- Cross wall in the flat box frame of a cargo drone. It keeps the box from distorting when the rotors twist it.
- Stands upright between two aluminium decks, 2.5 and 3 mm thick, whose inner faces are 80 mm apart.
- The upper deck has two battery openings, 403 mm across and 243 mm long. Of the frame's three walls, the outer two stand just past the openings' outer ends, where the side beams end too; the third stands midway between the openings.
- Datum: frame centre line. Side beams have their inner faces at x = ±205 mm and their centres at ±220.
- Worst twist: 1.385 kN·m, with two rotors of 628 N at full thrust on one side, 1.55 and 0.655 m out.
- Signal cables cross the wall at x = 0 (3 mm thick, centred 6.5 mm above the lower deck) and at x = ±14 and ±88 (4 mm thick, centred at 6.8 mm).
- Battery guides and power outlets leave 13 mm for its thickness.
- Mass counts; 180 a year.

The frame's box measures 440 by 83 mm between centres, but the battery openings leave it open on top. Beside them the beams carry the twist as a couple: 1,385,000 / 440 = 3.1 kN, up on one and down on the other. The arms bring the twist in mostly as opposite sideways forces on the two decks, and an outer wall turns the one into the other. At worst it takes 1,385,000 / (440 × 83) = 38 N/mm of shear. A solid plate would carry that easily but would weigh more and block the cables, so the wall is a truss.

It is laser-cut from 8 mm 7075-T6, 408 mm long, which leaves 1 mm to each beam. Five bays of 78 mm have crossed struts 4.5 mm wide. One bay passes 3 kN, or about 2 kN a strut: 56 MPa, a ninth of the alloy's yield.

Six M5 screws enter each long edge where the struts meet it. The 8 mm thickness leaves 1.5 mm beside each thread, and bosses 10 × 17 mm surround holes drilled 13.4 mm deep. Window corners have a 4 mm radius. The edge strips are 4.5 mm high in the two end bays, but 3 mm in the three middle ones, where the cables pass just above the lower strip. At 4.5 mm it would clear them by only 0.3 to 0.5 mm: they would chafe on its cut edge in flight, and no sleeve would fit in that gap. A cutter rounds the rims of the windows along the 3 mm strips to 1 mm on both faces. The cables' designer is asked for a glue-lined heat-shrink sleeve on each cable where it crosses, with a 1 mm wall and 12 mm long, which leaves 0.8 to 1 mm free under the sleeves. Both long edges are alike, so the wall fits either way up. Even if a 3 mm strip had to carry a bay's whole 3 kN, it would see only about 130 MPa.

The part in CadQuery (millimetres):

```python
"""Bulkhead. Screwed to both decks, it closes the frame's box against twist.

Drawn lying flat: x runs from the frame's centre line, y is the height from halfway between the decks, and z is the thickness.
"""

import math
import cadquery as cq

PITCH = {3: 0.5, 4: 0.7, 5: 0.8, 6: 1, 8: 1.25, 12: 1.75, 16: 1.5}
CORE = {3: 2.5, 4: 3.3, 5: 4.2, 6: 5, 8: 6.8, 16: 14.5}
DECK_GAP = 80
BULKHEAD_L = 408
BULKHEAD_T = 8
BAYS = 5
BAY_L = 78
STRUT_W = 4.5
TRUSS_R = 4
CABLE_STRIP, CABLE_EDGE_R = 3, 1  # height and rounding of the edge strips in the three middle bays, where cables cross
BULKHEAD_X, BULKHEAD_THREAD, BULKHEAD_BOSS = [BAY_L * (k - BAYS / 2) for k in range(BAYS + 1)], 11, (10, 17)


def cheek(y):
    """The plane at y, looking outward; a spot (x, z) on it lies at x, -z on the upper edge (y above 0) and at x, z on the lower edge."""
    return cq.Plane(origin=(0, y, 0), xDir=(1, 0, 0), normal=(0, math.copysign(1, y), 0))


def holes(body, plane, spots, d, depth):
    """Round holes from the plane into the body."""
    return body.copyWorkplane(cq.Workplane(plane)).pushPoints(spots).hole(d, depth)


def tapped(body, plane, spots, d, depth):
    """Blind threads, drilled three pitches deeper."""
    body = holes(body, plane, spots, d, depth)
    return holes(body, plane, spots, CORE[d], depth + 3 * PITCH[d])


def window(points):
    """A window whose corner arcs are centred on the points."""
    return cq.Workplane("XY").polyline(points).close().offset2D(TRUSS_R, "arc").extrude(BULKHEAD_T)


def bulkhead_windows():
    """The openings of a truss of crossed struts, with a boss for a screw wherever they meet an edge."""
    rise = DECK_GAP - 2 * STRUT_W
    slope = rise / BAY_L
    gap = (STRUT_W / 2 + TRUSS_R) * math.hypot(1, slope)  # height of the lowest arc centre above the struts' crossing
    windows = []

    # triangles above and below each crossing
    for k in range(BAYS):
        x = BAY_L * (k - (BAYS - 1) / 2)
        strip = STRUT_W if k in (0, BAYS - 1) else CABLE_STRIP
        top = DECK_GAP / 2 - strip - TRUSS_R
        half = (top - gap) / slope
        for side in (1, -1):
            windows.append(window([(x, side * gap), (x + side * half, side * top), (x - side * half, side * top)]))

    # diamonds between the crossings, cut short by the bosses
    high = DECK_GAP / 2 - BULKHEAD_BOSS[1] - TRUSS_R
    tip = BAY_L / 2 - gap / slope
    flat = tip - high / slope
    for x in BULKHEAD_X[1:-1]:
        windows.append(
            window([(x + tip, 0), (x + flat, high), (x - flat, high), (x - tip, 0), (x - flat, -high), (x + flat, -high)])
        )

    # half diamonds at the ends
    x = BULKHEAD_X[0]
    end = -BULKHEAD_L / 2 + STRUT_W + TRUSS_R
    points = [(x + tip, 0), (x + flat, high), (end, high), (end, -high), (x + flat, -high)]
    for side in (1, -1):
        windows.append(window([(side * px, side * py) for px, py in points]))
    return windows


wall = cq.Workplane("XY").rect(BULKHEAD_L, DECK_GAP).extrude(BULKHEAD_T)
for opening in bulkhead_windows():
    wall = wall.cut(opening)

wall = (
    wall.edges("|X")
    .filter(lambda e: abs(abs(e.Center().y) - (DECK_GAP / 2 - CABLE_STRIP)) < 0.01)
    .fillet(CABLE_EDGE_R)  # runs on all round each window
)
for side in (1, -1):
    wall = tapped(wall, cheek(side * DECK_GAP / 2), [(x, -side * BULKHEAD_T / 2) for x in BULKHEAD_X], 5, BULKHEAD_THREAD)

result = wall
```
